Ten times on each machine, an M8 fastener passes right through a hollow steel beam, 40 mm high with 1.2 mm walls. Tightened to about 6 kN, it would pull those walls together. I need a piece that carries the clamping force from one outer face of the beam to the other.

Six of the fasteners are plain 8 mm bolts. The other four are weld studs, standing on a plate against the beam's underside; each has a 9 mm collar, 1 mm high, at its foot, which must fit inside your piece. Plates and washers lie flat on both faces of the beam, so nothing may stand proud. The beam's holes will be drilled to suit you. The beam is mild steel, welded and then painted for outdoor use. At 150 machines a year we use 1,500.

A plain tube does this, sawn to the beam's full 40 mm so that its ends finish flush with both faces.

The stud's 9 mm collar sets the bore. I take 9.6 mm, which clears it by 0.3 mm all round and lets the 8 mm bolts drop straight through. With a 1.2 mm wall the outside is 12 mm. The section is π/4 × (12² − 9.6²) = 40.7 mm², so 6 kN presses it to 147 N/mm², below the 235 N/mm² yield of S235. The fasteners should be tightened to that force and no further, since about 9.5 kN would crush the tube.

S235 welds to the beam without trouble and takes the same coat. The ends have no chamfer, so the full wall bears. One length for all ten places means one saw stop for the whole 1,500.

The model, in CadQuery:

```python
"""Crush tube."""

import cadquery as cq

RAIL_H = 40
CRUSH_D = 12
CRUSH_WALL = 1.2


d = CRUSH_D
bore = CRUSH_D - 2 * CRUSH_WALL
length = RAIL_H

result = cq.Workplane("XY").circle(d / 2).circle(bore / 2).extrude(length)
```
